This part closes the outer side of the locating bearing on each of two rotor shafts in a Roots pump; 600 a year. It holds the bearing's outer ring and makes splash oil pass through the bearing instead of running off outside.

Take the bearing's outer side as datum, outward positive. The outer ring is 72 mm across, and may be touched from 62 outward. Its balls run on a 53.5 circle. The cartridge round the ring has a face of 106 at −0.5, with four M6 screw holes on a 94 circle at 45°. The screws go on into the plate and should clamp the ring with 16 kN. Oil comes out of a 7 mm hole in that face, 47 above the shaft.

A spacer of 44 turns with the shaft at 2900 rpm. An oil slinger, 140 across, spins at 19.5, and screw heads with washers need 7.6 in front of it. The second shaft is 116 away.

Oil has to be led in at the top and held there until it goes through the balls. A channel 7 mm wide and 3 deep runs down the inner face, from the cartridge's oil hole into a recess of 62. In front of the recess a lip closes in to 47. Oil would have to stand 23.5 below the shaft's centre to spill over it, above the centres of the lowest balls at 26.75, so it goes through the bearing first. The lip clears the turning spacer by 1.5 all round.

Outside the recess the flat face bears on the outer ring. Since the cartridge lies 0.5 further back, the screws' whole 16 kN reaches the ring.

The disc is 106 across, which leaves 10 to its neighbour on the other shaft. It is 10 thick; with 7.6 of washer and head, that ends 1.9 short of the slinger.

It is turned from C45 tube, since all but the channel and four 6.6 holes is round.

The model, in FreeCAD:

```python
"""Fixed retainer. Its four screws, at 5 N m, clamp outer ring, cartridge and shims with 16 kN. Its lip sends the oil through the bearing."""

from math import cos, radians, sin

import FreeCAD as App
import Part
from FreeCAD import Vector

BREAK = 0.5
CLEAR = {4: 4.5, 5: 5.5, 6: 6.6, 8: 9, 10: 11, 12: 13.5}
RETAINER_D = 106
RETAINER_T = 10
RETAINER_CIRCLE = 94
RETAINER_BORE, RETAINER_LIP, RETAINER_RECESS = 62, 47, 3
OIL_HOLE = 7


def polar(r, angle):
    return Vector(r * cos(radians(angle)), r * sin(radians(angle)), 0)


def circle_of(d, n):
    """Places on a bolt circle; they straddle the centre lines."""
    return [polar(d / 2, 180 / n + 360 * k / n) for k in range(n)]


def half_section(points):
    """A face of (radius, z), to revolve about Z."""
    corners = [Vector(x, 0, z) for x, z in points]
    return Part.Face(Part.makePolygon(corners + corners[:1]))


RETAINER_HOLES = circle_of(RETAINER_CIRCLE, 4)


def oil_channel():
    """The way down a fixed retainer's inner face."""
    w = OIL_HOLE / 2
    y1, y2 = (RETAINER_BORE - OIL_HOLE) / 2, RETAINER_CIRCLE / 2
    slot = Part.Wire([
        Part.LineSegment(Vector(w, y1, 0), Vector(w, y2, 0)).toShape(),
        Part.Arc(Vector(w, y2, 0), Vector(0, y2 + w, 0), Vector(-w, y2, 0)).toShape(),
        Part.LineSegment(Vector(-w, y2, 0), Vector(-w, y1, 0)).toShape(),
        Part.Arc(Vector(-w, y1, 0), Vector(0, y1 - w, 0), Vector(w, y1, 0)).toShape(),
    ])
    return Part.Face(slot).extrude(Vector(0, 0, RETAINER_RECESS))


r, bore, lip = RETAINER_D / 2, RETAINER_BORE / 2, RETAINER_LIP / 2
part = half_section([
    (bore, 0),
    (r - BREAK, 0), (r, BREAK),
    (r, RETAINER_T - BREAK), (r - BREAK, RETAINER_T),
    (lip, RETAINER_T),
    (lip, RETAINER_RECESS),
    (bore, RETAINER_RECESS),
]).revolve(Vector(0, 0, 0), Vector(0, 0, 1), 360)
for place in RETAINER_HOLES:
    part = part.cut(Part.makeCylinder(CLEAR[6] / 2, RETAINER_T, place))
part = part.cut(oil_channel())

result = part.removeSplitter()
Part.show(result)
```
